The lower mouth of a fixed guide tube, 194 mm outside with a 5 mm wall, needs stiffening where a sliding inner tube bears on it with up to 19 kN sideways. Measured upward from the mouth, the guide band sits in the bore from 8 to 33 mm and a snap-ring groove from 41 to 49 mm leaves only 3.8 mm of wall; a 15 mm lug must fit round the new piece from 38 to 53 mm, and a boss on the tube begins at 178 mm. Four are needed a year, for indoor use, and the tube's bore is finished once they are on.

The tube is weakest just where the load enters, so a sleeve goes round it. It is turned from thick S355 tube, which leaves far less to cut away than solid bar.

The bore is 194.1 mm, enough to slide over the tube, to which the sleeve is welded. The outside is 220 mm up to 90 mm height, so about 13 mm of steel backs the band and the ring groove, and the lug has a plain cylinder to sit on. Between 90 and 100 mm it tapers to 206 mm, then runs on to 130 mm with about 6 mm of wall. The stiffness thus falls in two steps instead of ending at once on a 5 mm tube. The top stays 48 mm below the boss.

A 3 mm chamfer breaks the lower outer edge.

CAD program (build123d, mm):

```python
"""Column gland. A sleeve that stiffens the tube's mouth."""

from build123d import *

COLUMN_D = 194
GLAND_D = 220
GLAND_H = 130


def outline(*points, mode=Mode.ADD):
    area = sum(a[0] * b[1] - b[0] * a[1] for a, b in zip(points, points[1:] + points[:1]))
    Polygon(*(points if area > 0 else points[::-1]), align=None, mode=mode)


def turned(*points):
    """Revolves a half section given as (diameter, z)."""
    with BuildPart() as piece:
        with BuildSketch(Plane.XZ):
            outline(*[(d / 2, z) for d, z in points])
        revolve(axis=Axis.Z)
    return piece.part


inside = COLUMN_D + 0.1

result = turned((inside, 0), (GLAND_D - 6, 0), (GLAND_D, 3), (GLAND_D, 90), (GLAND_D - 14, 100), (GLAND_D - 14, GLAND_H), (inside, GLAND_H))
```
